- A drone's arm, a 25 mm carbon tube with a glass skin, leaves the hub between two plate tongues 28 mm apart. This part fills the room between tube and tongues.
- Distances are from the hub's centre along the arm. A clamp ends at 164 mm and the tongues end at 225.
- A 5 mm spacer for the cross bolt runs vertically through tube and part at 213.
- The part stays on the tube when the arm is pulled out, and must find its way between the tongues when the arm is pushed in.
- In a hard landing the arm bends here with about 95 N m and presses on the tongues.
- Outdoors, through heat and frost. 800 a year.

The room is a ring between 25 and 28 mm, so this is a thin sleeve, turned from 6061 with a cross hole drilled through. It is 61 mm long and fills the whole distance from the clamp to the tongues' ends, which spreads the arm's pressure along them.

The bore is 25.2 mm. That leaves 0.1 mm all round for a flexible epoxy, which takes up the different expansion of aluminium and carbon. Glue and glass skin also keep the two from touching bare.

The outside is 28 mm, the same as the gap, so the tongues bear on it without packing. The wall is 1.4 mm. Over the last 2.5 mm at the inner end the outside tapers to 26.4 mm, so the arm enters the gap without hooking a plate edge.

The cross hole is 5.2 mm, 12 mm from the outer end, and leaves glue room round the spacer.

The model, in CadQuery:

```python
"""Root sleeve. Bonded to the arm with flexible epoxy; it fills the room between the tongues and takes the cross bolt. Its outer end is z = 0."""

import cadquery as cq

BOND = 0.2
SPACER_TUBE_D = 5  # lets an M3 bolt clamp through solid metal
TUBE_D = 25
SLEEVE_D = 28
SLEEVE_NOSE = (0.8, 2.5)  # across and along: finds its way between the tongues
CLAMP_T = 8
ROOT_CLAMP_R, CROSS_BOLT_R = 160, 213
TONGUE_R = 225
SLEEVE_START = ROOT_CLAMP_R + CLAMP_T / 2
SLEEVE_LENGTH = TONGUE_R - SLEEVE_START


def section(*points):
    """Half the section of a round piece, from (diameter, z) corners."""
    return cq.Workplane("XZ").polyline([(d / 2, z) for d, z in points]).close()


bore, (taper, nose) = TUBE_D + BOND, SLEEVE_NOSE
sleeve = section(
    (bore, 0),
    (SLEEVE_D, 0),
    (SLEEVE_D, SLEEVE_LENGTH - nose),
    (SLEEVE_D - 2 * taper, SLEEVE_LENGTH),
    (bore, SLEEVE_LENGTH),
).revolve(360, (0, 0), (0, 1))
cross_bolt = (
    cq.Workplane("YZ", origin=(0, 0, TONGUE_R - CROSS_BOLT_R))
    .circle((SPACER_TUBE_D + BOND) / 2)
    .extrude(SLEEVE_D, both=True)
)

result = sleeve.cut(cross_bolt)
```
